- Joins an underwater vehicle's wide front lid to its narrower electronics tube, and lets cables in. 40 a year.
- Datum: hull axis; stations in mm aft of the ring's front face. Outside flush with a 200 mm hull.
- Lid: 183.9 mm spigot, 26 long, its first 7 mm stepped up to 185.5 mm, O-rings at 13 and 20; eight radial M3 screws at 4.5, the first 22.5° from the top.
- Tube: 134 mm bore from station 67, its mouth 136 mm for 9.5; M4 screws at 73, at 150, 180 and 210° from the top.
- Plastic band: 188 mm bore over stations 57 to 67; seven M3 screws at 61.5, every 45°, none at the bottom.
- Cable box, 82 wide: seals on a flat 101 below the axis, its O-ring groove 75 x 31 about station 34; M3 screws at ±21, stations 15.5 and 52.5; wires at ±9 and ±27, station 34.
- Three M10 x 1 fittings with flanges of up to 16.5 mm, facing down and outward.
- Tray: two M3 screws at ±60, station 97.
- Sea water, 15 bar outside.
- Earth and the zinc anode's current pass from the tube through the ring to lid and cable box, by their screws; a toothed washer under one lid screw's head bites into the ring.

The ring has to step from a 184 mm seal to a 134 mm one and still offer flat faces for cables. I turn it from thick 6061-T6 tube and anodise it, all but the threads for tube and cable box and a 6 mm spot round one lid screw's hole: the coating insulates, and these carry earth and anode across. The lathe leaves a collar from station 11 to 57, and the mill cuts the belly flat and two sloping facets from it and takes the rest down to the 200 mm round.

The lid's bore opens to 185.6 mm at the mouth, so its O-rings pass the screw holes unsqueezed. Inside, a recess of 190 mm saves weight and leaves 5 mm of wall: 1.5 x 100 / 5 = 30 MPa at 15 bar.

At the rear a 133.9 mm spigot, 30 long, enters the tube with two grooves for 3.5 mm cord. The tube's screws go into a 135.9 mm step ahead of the grooves, on the wet side, so their threads need no seal. A 112 mm bore lets the wiring through, and the spigot's end face is wide enough for the tray's two threads.

The model, in FreeCAD:

```python
"""Front ring."""

import FreeCAD as App
import Part
from FreeCAD import Vector
from math import acos, cos, radians, sin, sqrt, tan

HULL_R = 100
RING_END_Y = 57
BAND_SEAT_R = 93.85
BAND_SEAT = 10
LID_SCREW_Y, LID_SCREW_ANGLES = 4.5, [22.5 + 45 * k for k in range(-4, 4)]
BAND_SCREW_Y, BAND_SCREW_ANGLES = 61.5, [45 * k for k in range(-3, 4)]
EDGE = 0.5
TUBE_BORE_R = 67
SPIGOT = 30
SPIGOT_BORE_R = 56
TUBE_Y = RING_END_Y + BAND_SEAT
TUBE_SEALS = (16.5, 24.5)
TUBE_SCREW_AT = 6
DRAWER_SCREW_ANGLES = (150, 180, 210)  # reached through the front band: with the stern unplugged, ring and tray draw out forward
TUBE_MOUTH, LID_MOUTH, RAMP = (68, 9.5), (92.8, 7.5), 20  # radius and length of the reliefs in which the free O-rings pass the screw holes
LID_R = 92
LID_LENGTH = 26
RING_BORE_R, RING_FLOOR_Y, RING_RECESS_R, RING_RECESS_YS = 88, 56, 95, (31, 49)
PLAY = 0.025  # a side, off each spigot; twice that off the pressure hull's
SEAL_GROOVES = {1.5: (1.25, 2), 2.5: (2, 3.4), 3.5: (2.75, 4.8)}  # cord: depth, width
PAD_Y, PAD_Z, FACET_ANGLE, FACET_R, FACET_RISE, PAD_BLEND = 11, -101, 145, 105.5, 13, 9
FACET_PORT, FACET_VENT = (32, 11), (49, 4)  # station, offset down the facet
CHIN_ROOM_Y = 34
CHIN_SCREWS = [(x, y) for x in (-21, 21) for y in (15.5, 52.5)]
WIRE_WAY_XS = (27, 9, -9, -27)
TRAY_SCREW_X = 60
PITCH = {2: 0.4, 2.5: 0.45, 3: 0.5, 4: 0.7, 5: 0.8, 6: 1, 8: 1.25}  # ISO metric coarse
SIDES = (1, -1)  # port, starboard
AFT = App.Rotation(Vector(1, 0, 0), -90)
DOWN = App.Rotation(Vector(1, 0, 0), 180)


def outline(*corners):
    """A closed face through corners (u, v); a third size rounds the corner, or chamfers it if negative."""
    points, turns = [Vector(c[0], c[1], 0) for c in corners], []
    for k, (corner, point) in enumerate(zip(corners, points)):
        size = corner[2] if len(corner) > 2 else 0
        if not size:
            turns.append([point])
            continue
        back, ahead = (points[k - 1] - point).normalize(), (points[(k + 1) % len(points)] - point).normalize()
        half = acos(max(-1, back.dot(ahead))) / 2
        reach = size / tan(half) if size > 0 else -size
        crown = [point + (back + ahead).normalize() * (size / sin(half) - size)] if size > 0 else []
        turns.append([point + back * reach, *crown, point + ahead * reach])
    edges = []
    for before, turn in zip(turns[-1:] + turns, turns):
        edges.append(Part.LineSegment(before[-1], turn[0]).toShape())
        if len(turn) > 1:
            edges.append((Part.Arc if len(turn) == 3 else Part.LineSegment)(*turn).toShape())
    return Part.Face(Part.Wire(edges))


def turned(*corners):
    """Revolves a half section of corners (radius, length) about the y axis."""
    return outline(*corners).revolve(Vector(0, 0, 0), Vector(0, 1, 0), 360)


def groove(inner, outer, start, end):
    return turned((inner / 2, start), (outer / 2, start), (outer / 2, end), (inner / 2, end))


def seal_groove(bore, at, cord=1.5):
    """The groove of an O-ring on a spigot that enters this bore."""
    depth, width = SEAL_GROOVES[cord]
    return groove(bore - 2 * depth, bore, at - width / 2, at + width / 2)


def mouth(bore_r, relief_r, length):
    """Corners (radius, depth) of a bore's relieved mouth and of the ramp that squeezes its O-rings."""
    return [(relief_r, 0, -0.3), (relief_r, length), (bore_r, length + (relief_r - bore_r) / tan(radians(RAMP)))]


def drill(places, d, depth):
    """Holes at places whose z points out of the face; they start 1 mm above it."""
    hole = Part.makeCylinder(d / 2, depth + 1, Vector(0, 0, -depth))
    return [hole.transformed(place.toMatrix()) for place in places]


def tap(places, d, depth):
    """Blind threads, with the tap drill's hole and point beneath."""
    core, floor = d - PITCH[d], depth + 2 * PITCH[d]
    hole = turned((0, 1), (d / 2, 1), (d / 2, -depth), (core / 2, -depth), (core / 2, -floor), (0, -floor - 0.3 * core))
    hole = hole.rotated(Vector(0, 0, 0), Vector(1, 0, 0), 90)
    return [hole.transformed(place.toMatrix()) for place in places]


def swung(angle, point):
    """The place of a point that is turned round the hull's axis."""
    turn = App.Rotation(Vector(0, 1, 0), angle)
    return App.Placement(turn.multVec(point), turn)


def radial(angles, y, r):
    """Places round the hull; angles count from the top toward port."""
    return [swung(angle, Vector(0, y, r)) for angle in angles]


def on_hull(offset):
    """The other coordinate of a point on the hull's circle."""
    return sqrt(HULL_R**2 - offset**2)


def on_facet(side, y, offset):
    return swung(side * FACET_ANGLE, Vector(side * offset, y, FACET_R))


def edges_at(shape, x, z):
    """The lengthwise edges at this height, on both sides."""
    return [e for e in shape.Edges if abs(abs(e.CenterOfMass.x) - x) < 0.01 and abs(e.CenterOfMass.z - z) < 0.01]


spigot_r, end = TUBE_BORE_R - 2 * PLAY, TUBE_Y + SPIGOT
step_r, step = TUBE_MOUTH[0] - 2 * PLAY, TUBE_Y + TUBE_MOUTH[1] - EDGE
shoulder = on_facet(1, 0, -FACET_RISE).Base
keel_x = (FACET_R - PAD_Z * cos(radians(FACET_ANGLE))) / sin(radians(FACET_ANGLE))

hull_z = -on_hull(shoulder.x)
corners = [Vector(x, RING_END_Y, z) for x, z in (
    (shoulder.x, hull_z), (shoulder.x, shoulder.z), (keel_x, PAD_Z),
    (-keel_x, PAD_Z), (-shoulder.x, shoulder.z), (-shoulder.x, hull_z))]
sides = [Part.LineSegment(a, b).toShape() for a, b in zip(corners, corners[1:])]
crown = Part.Arc(corners[-1], Vector(0, RING_END_Y, HULL_R), corners[0]).toShape()
belly = Part.Face(Part.Wire(sides + [crown])).extrude(Vector(0, PAD_Y - RING_END_Y, 0))
belly = belly.makeFillet(2, edges_at(belly, shoulder.x, shoulder.z))
belly = belly.makeFillet(PAD_BLEND, edges_at(belly, shoulder.x, hull_z))

nose = turned((0, 0), (HULL_R, 0, -EDGE), (HULL_R, PAD_Y), (0, PAD_Y))
spigot = turned((0, RING_END_Y), (BAND_SEAT_R, RING_END_Y), (BAND_SEAT_R, TUBE_Y, -1), (step_r, TUBE_Y), (step_r, step, -EDGE), (spigot_r, step),
                (spigot_r, end, -1), (0, end))
ring = belly.fuse(nose).fuse(spigot).removeSplitter()

ring = ring.cut(turned((0, -1), (HULL_R, -1), (HULL_R, 0), *mouth(LID_R, *LID_MOUTH), (LID_R, LID_LENGTH), (RING_BORE_R, LID_LENGTH),
                       (RING_BORE_R, RING_FLOOR_Y, 1), (SPIGOT_BORE_R, RING_FLOOR_Y, -10), (SPIGOT_BORE_R, end), (0, end)))
ring = ring.cut(groove(2 * RING_BORE_R, 2 * RING_RECESS_R, *RING_RECESS_YS))  # lightens the bow
for at in TUBE_SEALS:
    ring = ring.cut(seal_groove(2 * TUBE_BORE_R, TUBE_Y + at, 3.5))

holes = drill(radial(LID_SCREW_ANGLES, LID_SCREW_Y, HULL_R), 3.4, 10)
holes += tap(radial(BAND_SCREW_ANGLES, BAND_SCREW_Y, BAND_SEAT_R), 3, 7)
holes += tap(radial(DRAWER_SCREW_ANGLES, TUBE_Y + TUBE_SCREW_AT, step_r), 4, 7)
holes += tap([App.Placement(Vector(side * TRAY_SCREW_X, end, 0), AFT) for side in SIDES], 3, 7)
holes += tap([App.Placement(Vector(x, y, PAD_Z), DOWN) for x, y in CHIN_SCREWS], 3, 6.5)
holes += drill([App.Placement(Vector(x, CHIN_ROOM_Y, PAD_Z), DOWN) for x in WIRE_WAY_XS], 11, 22)
holes += drill([on_facet(side, *FACET_PORT) for side in SIDES] + [on_facet(1, *FACET_VENT)], 10, 22)  # M10 x 1
for hole in holes:
    ring = ring.cut(hole)

result = ring
Part.show(result)
```
